- Fixed body of a microscope objective; guides a sliding lens barrel. Datum: nosepiece face; "ahead" is towards the specimen.
- Nosepiece: RMS thread, 20.32 x 0.706 mm, 55 degrees, 5 mm deep.
- Lens barrel: 16.485 mm lands, 8.9 to 30.8 mm ahead; slides 2 mm rearward; loaded from the rear.
- Its 15 mm neck has screws 33.44 mm ahead, reaching 15.4 mm across. A key must reach them from the side.
- Shim, 16.3 mm outside, rests 31.24 mm ahead under 2 N.
- Sleeve: 22 x 0.5 mm thread, 1.3 to 6.4 mm ahead; 20.05 mm pilot bore, 25.7 to 37.9 mm ahead; end face 1.3 mm ahead.
- Rear stop: 17.5 x 0.5 mm thread, 0.4 mm ahead to 2.3 mm behind; rim seats 3.4 mm behind.
- Guide screw: M2 x 0.4, radial, 17.74 mm ahead; 2.8 mm head seats at 9.8 mm radius.
- 100 N rearward on the rear stop.
- 20,000 a year.

The specimen distance runs from the nosepiece face to the shim's stop, so I turn shoulder, thread, bore and stop in one chucking from C360 brass. The bore is then lapped to 16.5 mm, giving the lands 0.015 mm of play.

The stop is a 1 mm lip with a 15.6 mm bore. It leaves a 0.35 mm wide ring under the shim and lets the neck's screws pass with 0.1 mm to spare. The piece ends 32.24 mm ahead, just behind those screws. A groove at the lip's root lets the lap run out, and a cone at the rear leads the lens barrel in.

The thinnest wall lies between the 19.2 mm neck and the 17.5 mm inner thread: 0.85 mm, or 49 mm². At 100 N that is 2 MPa. The guide screw gets a flat spot face, so its head seats squarely on the round wall.

The part in FreeCAD (millimetres):

```python
"""Mount barrel, its front end on z = 0 and its rear toward +z; the nosepiece face lies at z = 32.24.

A name in _AT is a distance behind the objective's tip, which lies 44.74 mm ahead of the nosepiece face.
"""

import FreeCAD as App
import Part
from FreeCAD import Vector

SHOULDER_AT = 44.74
RELIEF, RELIEF_DEPTH, UNDERCUT = 1.1, 0.4, 0.2  # thread run-outs on shafts and in bores
EDGE, LEAD = 0.15, 0.35  # chamfers of plain edges and of threads
MOUTH, MOUTH_L = 0.5, 1  # lead-in cone of the guide bore, as wide as the thread core behind it
RMS_D, RMS_L, RMS_NECK = 20.24, 3.4, 19.2  # RMS objective thread, 0.8 in x 36, 55 degrees
FLANGE_D, FLANGE_T = 23, 1.3
MOUNT_AT, MOUNT_D = 12.5, 20  # it starts behind the centring screws, which lie open once the sleeve is off
SLEEVE_THREAD, SLEEVE_THREAD_L = 22, 4
GUIDE_D, LIP_D, LIP_AT = 16.5, 15.6, 13.5  # guide bore and front stop; the centring screws pass through its lip
STOP_THREAD, STOP_THREAD_L = 17.5, 4.2
MOUNT_SHOULDER = SHOULDER_AT - MOUNT_AT
MOUNT_FLANGE, MOUNT_L = MOUNT_SHOULDER - FLANGE_T, MOUNT_SHOULDER + RMS_L
GUIDE_AT, GUIDE_SEAT_R, SPOT_D = 27, 9.8, 3
GUIDE_THREAD = 2
GUIDE_L = 3


def section(*corners):
    """A half section to revolve, from (diameter, z) corners."""
    points = [Vector(d / 2, 0, z) for d, z in corners]
    return Part.Face(Part.makePolygon(points + points[:1]))


def radial(d, r, length, z):
    """A cylinder that starts at radius r and points outward."""
    return Part.makeCylinder(d / 2, length, Vector(r, 0, z), Vector(1, 0, 0))


lip, tapped = LIP_AT - MOUNT_AT, MOUNT_L - STOP_THREAD_L
thread_end = MOUNT_FLANGE - RELIEF
thread_start = thread_end - SLEEVE_THREAD_L

profile = section(
    # outside, from the front to the rear
    (MOUNT_D - 2 * LEAD, 0),
    (MOUNT_D, LEAD),
    (MOUNT_D, thread_start),
    (SLEEVE_THREAD - 2 * LEAD, thread_start),
    (SLEEVE_THREAD, thread_start + LEAD),
    (SLEEVE_THREAD, thread_end),
    (SLEEVE_THREAD - 2 * RELIEF_DEPTH, thread_end),
    (SLEEVE_THREAD - 2 * RELIEF_DEPTH, MOUNT_FLANGE),
    (FLANGE_D, MOUNT_FLANGE),
    (FLANGE_D, MOUNT_SHOULDER - EDGE),
    (FLANGE_D - 2 * EDGE, MOUNT_SHOULDER),
    (RMS_NECK, MOUNT_SHOULDER),
    (RMS_NECK, MOUNT_SHOULDER + RELIEF),
    (RMS_D, MOUNT_SHOULDER + RELIEF),
    (RMS_D, MOUNT_L - LEAD),
    (RMS_D - 2 * LEAD, MOUNT_L),
    # bores, from the rear to the front
    (STOP_THREAD, MOUNT_L),
    (STOP_THREAD, tapped),
    (STOP_THREAD + UNDERCUT, tapped),
    (STOP_THREAD + UNDERCUT, tapped - RELIEF),
    (GUIDE_D + MOUTH, tapped - RELIEF),
    (GUIDE_D, tapped - RELIEF - MOUTH_L),
    (GUIDE_D, lip + RELIEF),
    (GUIDE_D + UNDERCUT, lip + RELIEF),
    (GUIDE_D + UNDERCUT, lip),
    (LIP_D, lip),
    (LIP_D, EDGE),
    (LIP_D + 2 * EDGE, 0),
)
barrel = profile.revolve(Vector(0, 0, 0), Vector(0, 0, 1), 360)

# guide screw hole and its spot face
barrel = barrel.cut(radial(SPOT_D, GUIDE_SEAT_R, 1, GUIDE_AT - MOUNT_AT))
barrel = barrel.cut(radial(GUIDE_THREAD, GUIDE_SEAT_R - GUIDE_L, GUIDE_L + 1, GUIDE_AT - MOUNT_AT))

result = barrel
Part.show(result)
```
